The upper deck of a crop-spraying drone has a twelve-sided service opening over its power board, with corners at 76 mm radius, the first on the x axis, and this removable plate closes it flush with the 2 mm deck. It rests on six M3 posts at 64 mm radius, the first at 30 degrees from the x axis, and carries an 87 g flight controller, 48 mm in x by 72 mm in y, on the centre, plus four M3 posts at (±28, ±44) for a 35 g receiver. Nine thin signal leads leave the controller's long sides and must go down at x = ±40, at distances of 7 to 27 mm either side of y = 0. A 4 mm lead at 44 V comes up from the board at (43, -24), to the power module on the deck. Live plugs lie below, accelerations stay near 2 g, and 1,000 a year are wanted.

With little over 120 g to carry on six posts, strength decides nothing here. Live plugs underneath do: a plate that does not conduct is safer when it is lifted out over them. Phenolic laminate does not, and it weighs about half as much as aluminium. It is routed from 2 mm sheet, the deck's own thickness, so the two tops lie flush.

The outline repeats the opening with corners at 75 mm radius. That leaves 1 mm all round, so the plate drops in without filing.

Four slots, 12 x 26 mm, stand at x = ±40 and y = ±17. They span 4 to 30 mm from the middle line and so take all nine signal leads, and the power lead with 1 mm left beside it, and are wide enough for the small signal plugs. Between each pair an 8 mm bridge stays. The ten screw holes are 3.4 mm for M3.

The part in CadQuery (millimetres):

```python
"""Centre plate."""

import math
import cadquery as cq

CLEAR = {3: 3.4, 4: 4.5, 5: 5.5, 6: 6.6}
DECK_T = 2
PLATE_CORNER = 6
HATCH_R, HATCH_GAP, HATCH_POST_R = 76, 1, 64
HATCH_SLOT, HATCH_SLOT_AT = (12, 26), (40, 17)
SHELF_POST = (28, 44)


def polar(r, degrees):
    return r * math.cos(math.radians(degrees)), r * math.sin(math.radians(degrees))


def ring(r, count, first=0):
    return [polar(r, first + 360 * k / count) for k in range(count)]


HATCH_POSTS = ring(HATCH_POST_R, 6, 30)
SHELF_POSTS = [(s * SHELF_POST[0], e * SHELF_POST[1]) for s in (1, -1) for e in (1, -1)]

slots = (
    cq.Workplane("XY")
    .rarray(2 * HATCH_SLOT_AT[0], 2 * HATCH_SLOT_AT[1], 2, 2)
    .rect(*HATCH_SLOT)
    .extrude(DECK_T)
    .edges("|Z")
    .fillet(4)
)

result = (
    cq.Workplane("XY")
    .polygon(12, 2 * (HATCH_R - HATCH_GAP))
    .extrude(DECK_T)
    .edges("|Z")
    .fillet(PLATE_CORNER)
    .cut(slots)
    .faces(">Z")
    .workplane(origin=(0, 0, 0))
    .pushPoints(HATCH_POSTS + SHELF_POSTS)
    .hole(CLEAR[3])
)
```
